Small electric actuators lift the tools of a scrubbing robot. Each joint between an actuator's fork and a steel lug needs a pin that a fitter can take out.

- Fork: 24 mm wide over all, bores of 10 mm, slot of 8.6 mm.
- Lug: 8 mm thick, in the middle of the slot. At two of the three joints its hole is a long slot 10.2 mm wide, in which the pin slides when the tool rests on the floor.
- Load: up to 900 N across the pin.
- Retaining clip: DIN 6799, size 8, 1 mm thick.
- Spray with alkaline detergent; no greasing.
- Three per machine, 1,500 a year.

At 900 N strength is no issue. The pin bends between fork and lug with about 2.8 N m, which is 29 MPa on a 10 mm shank. Corrosion decides the material, since a rusted pin would neither slide in its slot nor come out for repair. Stainless 303 resists the spray and turns freely.

It is turned from bar in one piece. The shank is 9.94 mm, a sliding fit in the fork. A head 16 mm across and 3 mm thick stops it on one side. On the other, a groove 1.1 mm wide with an 8 mm floor takes the clip. The groove begins 24.3 mm from the head, which leaves 0.3 mm of play over the fork. The end runs on for 2.5 mm past the groove and is chamfered, so that it finds the bores.

CAD program (FreeCAD, mm):

```python
"""Fork pin."""

import FreeCAD as App
import Part
from FreeCAD import Vector

Z = Vector(0, 0, 1)


def turned(corners):
    """Revolves an outline in radius and z."""
    points = [Vector(r, 0, z) for r, z in corners]
    face = Part.Face(Part.makePolygon(points + points[:1]))
    return face.revolve(Vector(0, 0, 0), Z, 360)


PIN_D = 10


def clevis_pin(grip):
    """The outline of a pin with a head and a groove for a DIN 6799 clip of size 8."""
    r, (floor, width) = PIN_D / 2 - 0.03, CLIP_GROOVE
    return [(0, 3), (7.5, 3), (8, 2.5), (8, 0), (r, 0), (r, -grip), (floor / 2, -grip), (floor / 2, -grip - width), (r, -grip - width), (r, -grip - 3), (r - 0.6, -grip - 3.6), (0, -grip - 3.6)]


FORK_GRIP = 24.3
CLIP_GROOVE = (8, 1.1)
outline = clevis_pin(FORK_GRIP)

result = turned(outline)
Part.show(result)
```
